- Job: hold a swivelling ball bearing insert on a conveyor frame. 200,000 a year.
- Datums: sole; shaft axis 30.2 ± 0.2 mm above it; balls' plane.
- Frame: two M10 bolts, 20 mm washers, 95 mm centres, up to 2 mm out.
- Insert: 40 mm sphere, 14 mm wide. It tilts 3° any way, holds its set angle and is exchanged by hand.
- Its inner ring, 24 mm across, reaches 15.9 mm in front and 11.5 behind. Set screws 12.2 mm in front stand out to radius 13.6; a 2.5 mm key turns them radially.
- Its grease channel, 1.5 mm wide, runs 3.7 mm in front.
- Its stop pin, 1.5 mm thick, stands 0.8 mm out of the sphere, 4 mm behind the balls' plane; seen from the front it lies on the right, 12° below the horizontal. The housing has to catch it, so that the outer ring can't creep round.
- Grease nipple: M6, 5.5 mm thread, 2 mm of it left outside; with its closed cap it stands 12.5 mm proud.
- Load: 4 kN down, 600 N along the shaft.
- Room: 140 long, 40 along the shaft, 70 high, nipple and cap included.
- Outdoors, dusty.

The insert has to go in and out by hand, yet sit tight. One iron casting does this without a bolted cap. Slots at the back, 19 mm high and 43.5 across, admit the ring edge first; a relief 17 mm deep below the axis passes the inner ring and its screws. The right slot also has room for the stop pin, and its upper and lower walls catch it.

The seat is turned to 39.99 mm, so 0.01 mm of grip holds the angle. Its groove spans 1.2 to 4.0 mm in front of the balls' plane and meets the insert's channel, which starts at 2.95.

Sand casting parts at the balls' plane, so the outside drafts both ways from there. The arch's front and back faces lean in 3° from 24 mm apart at the sole, which clears the key by 1.5 mm at the crown.

Slots of 12 × 17 mm give each bolt 3.5 mm either way. The hollow below follows the slot closely, so the washer bears mostly on solid iron. The port leans 45°: upright, the closed cap would reach 70.2 mm.

CAD program (build123d, mm):

```python
"""Housing."""

from build123d import *

SHAFT_H = 30.2
LENGTH, WIDTH = 124, 32
FOOT_IN, FOOT_H, FOOT_CORNER = 21.5, 11.5, 2.5  # the feet begin FOOT_IN from the middle
PAD_H, PAD_W, PAD_END, PAD_SLOPE, PAD_EDGE = 14, 22, 60, 10, 1
BOLT_X, SLOT_L, SLOT_W = 47.5, 17, 12  # ISO 3228 slots for M10 bolts
LAND_L, LAND_STEP = 27, 0.3  # a flat land for an ISO 7089 washer, sunk through the pad's draft
HOLLOW_OUT, HOLLOW_H, HOLLOW_SLOPE = 1.5, 8.5, 2  # it follows the slot, so that the washer stands on solid iron
ARCH_R, ARCH_W, ARCH_LEAN, ARCH_DRAFT, ARCH_EDGE = 27.5, 24, 3, 3, 2  # the faces lean in from ARCH_W at the sole
LEG_Z, LEG_BLEND, ROOT_BLEND = 8, 8, 3
WEB_Z, WEB_WAIST, WEB_END, WEB_BLEND = 1.5, 14, ARCH_W - 2, 1
MOUTH_D, MOUTH_FLOOR, MOUTH_BLEND = 44.5, 8.5, 2.5  # the bowl on each side of the seat
CAST_BORE, CAST_THROAT = 34, 6.3  # the bore before turning, and where it meets the bowl
DRAFT, EDGE_R, BLEND_R, STOCK = 1.5, 1.5, 0.8, 2
SPHERE_D, SEAT_GRIP = 40, 0.01  # ISO 3228 spherical seat, K7, paired by size: the insert keeps its angle and is levered with a bar
SEAT_D = SPHERE_D - SEAT_GRIP
LOAD_W, LOAD_D, LOAD_R = 19, 43.5, 2  # loading slots at the back
RELIEF_W, RELIEF_H, RELIEF_R = 29, 17, 3  # below them the seat's rim lets the inner ring's long end and its screws pass
GROOVE_OFF, GROOVE_W, GROOVE_D = 2.6, 2.8, 42  # grease groove in front of the balls' plane, covered by the outer ring at any alignment
PORT_D = 6
PORT_LEAN = 45
SHAFT = Axis((0, 0, SHAFT_H), (0, -1, 0))
INSERT = Pos(0, 0, SHAFT_H) * Rot(90, 0, 0)
PORT = Pos(0, 0, SHAFT_H) * Rot(0, PORT_LEAN, 0) * Pos(0, 0, ARCH_R)


def front_edges(part):
    return part.faces().sort_by(Axis.Y)[0].edges()


def top_edges(part):
    return [e for e in part.faces().sort_by(Axis.Z)[-1].edges() if e.center().Y < -1]


def front_arch():
    """The ring and the legs that it stands on."""
    with BuildPart() as arch:
        with BuildSketch(Plane.XZ) as outline:
            with Locations((0, SHAFT_H)):
                Circle(ARCH_R)
                Rectangle(2 * ARCH_R, SHAFT_H - LEG_Z, align=(Align.CENTER, Align.MAX))
            fillet(outline.vertices().filter_by_position(Axis.Y, LEG_Z - 1, LEG_Z + 1).sort_by(Axis.X)[1:3], LEG_BLEND)
        extrude(amount=ARCH_W / 2)
        draft(arch.faces().filter_by(Plane.XZ, reverse=True), Plane.XZ, ARCH_DRAFT)
        split(bisect_by=Plane.XZ.offset(ARCH_W / 2).rotated((-ARCH_LEAN, 0, 0)), keep=Keep.BOTTOM)
        fillet(front_edges(arch), ARCH_EDGE)
    return arch.part


def front_foot():
    """The right foot, with stock under its sole."""
    with BuildPart() as foot:
        with BuildSketch(Plane.XZ):
            with Locations((FOOT_IN, -STOCK)):
                Rectangle(LENGTH / 2 - FOOT_IN, FOOT_H + STOCK, align=Align.MIN)
        extrude(amount=WIDTH / 2)
        draft(foot.faces().filter_by(Plane.XZ, reverse=True), Plane.XZ, DRAFT)
        fillet(front_edges(foot).sort_by(Axis.Z)[1:3], FOOT_CORNER)
        fillet(top_edges(foot), EDGE_R)
    return foot.part


def front_pad():
    """The raised seat for the right bolt's washer."""
    with BuildPart() as pad:
        with BuildSketch(Plane.XY.offset(FOOT_H - 1)):
            with Locations((PAD_END / 2, 0)):
                SlotOverall(PAD_END, PAD_W)
        extrude(amount=PAD_H, taper=PAD_SLOPE)
        split(bisect_by=Plane.XZ)
        split(bisect_by=Plane.XY.offset(PAD_H + LAND_STEP).rotated((DRAFT, 0, 0)), keep=Keep.BOTTOM)
        fillet(top_edges(pad), PAD_EDGE)
    return pad.part


def front_web():
    """The waisted tie between the feet."""
    with BuildPart() as web:
        with BuildSketch(Plane.XY):
            with BuildLine():
                waist = ThreePointArc((-FOOT_IN - 1, -WEB_END / 2), (0, -WEB_WAIST / 2), (FOOT_IN + 1, -WEB_END / 2))
                Polyline(waist @ 1, (FOOT_IN + 1, 0), (-FOOT_IN - 1, 0), waist @ 0)
            make_face()
        extrude(amount=LEG_Z + ARCH_EDGE)
        split(bisect_by=Plane.XY.offset(WEB_Z).rotated((-DRAFT, 0, 0)))
    return web.part


def back_pocket(outline):
    """A cast pocket from the back face to the middle plane; the outline's x points up."""
    with BuildPart() as pocket:
        extrude(Plane(SHAFT.position, (0, 0, 1), (0, 1, 0)) * outline, ARCH_W / 2)
        draft(pocket.faces().filter_by(Plane.XZ, reverse=True), Plane.XZ, DRAFT)
        fillet(front_edges(pocket), LOAD_R)
    return pocket.part


def loading_slots():
    """The room through which the insert enters from the back, edge first and long end down."""
    with BuildSketch() as slots:
        Circle(LOAD_D / 2)
        Rectangle(LOAD_W, 2 * LOAD_D, mode=Mode.INTERSECT)
        fillet(slots.vertices(), LOAD_R + 0.5)
    with BuildSketch() as relief:
        RectangleRounded(RELIEF_H, RELIEF_W, RELIEF_R, align=(Align.MAX, Align.CENTER))
    return [back_pocket(slots.sketch), back_pocket(relief.sketch)]


def housing_casting():
    """The housing as its pattern shapes it, before cores and machining."""
    with BuildPart() as casting:
        add(front_arch())
        add(front_pad())
        fillet([e for e in casting.edges(Select.NEW) if e.center().X > ARCH_R - 1 and e.center().Z > FOOT_H], ROOT_BLEND)
        add(front_foot())
        fillet([e for e in casting.edges(Select.NEW) if e.center().X > FOOT_IN + 2 and e.center().Z > FOOT_H - 0.5], BLEND_R)
        add(front_web())
        fillet([e for e in casting.edges(Select.NEW) if e.center().Y < -1 and e.center().Z > WEB_Z + 1], WEB_BLEND)
        with BuildSketch(Plane.XY.offset(SHAFT_H)) as mouth:
            Polygon((0, 0), (0, -ARCH_W / 2), (MOUTH_D / 2, -ARCH_W / 2), (MOUTH_D / 2 - 1, -MOUTH_FLOOR),
                    (CAST_BORE / 2 + 0.5, -CAST_THROAT), (CAST_BORE / 2, 0), align=None)
            fillet(mouth.vertices().sort_by(Axis.X)[-2], MOUTH_BLEND)
        revolve(axis=SHAFT, mode=Mode.SUBTRACT)
        fillet(casting.edges(Select.NEW).sort_by(Axis.Y)[0], BLEND_R)
        split(bisect_by=Plane.YZ)
        mirror(about=Plane.YZ)
        mirror(about=Plane.XZ)
        with BuildSketch(Plane.XY.offset(PAD_H)):
            with GridLocations(2 * BOLT_X, 0, 2, 1):
                SlotOverall(LAND_L, PAD_W)
        extrude(amount=2 * LAND_STEP, mode=Mode.SUBTRACT)
        add(loading_slots(), mode=Mode.SUBTRACT)
    return casting.part


def foot_core():
    """The hollow under the right foot and the bolt slot that opens into it."""
    with BuildPart() as core:
        with BuildSketch(Plane.XY.offset(-STOCK)):
            with Locations((BOLT_X, 0)):
                SlotOverall(SLOT_L + 2 * HOLLOW_OUT, SLOT_W + 2 * HOLLOW_OUT)
        extrude(amount=HOLLOW_H + STOCK, taper=HOLLOW_SLOPE)
        fillet(core.edges().group_by(Axis.Z)[-1], BLEND_R)
        with BuildSketch():
            with Locations((BOLT_X, 0)):
                SlotOverall(SLOT_L, SLOT_W)
        extrude(amount=PAD_H + 1)
    return core.part


with BuildPart() as housing:
    add(housing_casting())
    add([foot_core(), foot_core().rotate(Axis.Z, 180)], mode=Mode.SUBTRACT)
    split(bisect_by=Plane.XY)  # milled soles
    with Locations(INSERT):
        Sphere(SEAT_D / 2, rotation=(0, 0, 90), mode=Mode.SUBTRACT)  # turned seat
    with Locations(INSERT * Pos(0, 0, GROOVE_OFF)):
        Cylinder(GROOVE_D / 2, GROOVE_W, mode=Mode.SUBTRACT)
    with Locations(PORT):
        Cylinder(PORT_D / 2, ARCH_R, mode=Mode.SUBTRACT)

result = housing.part
```
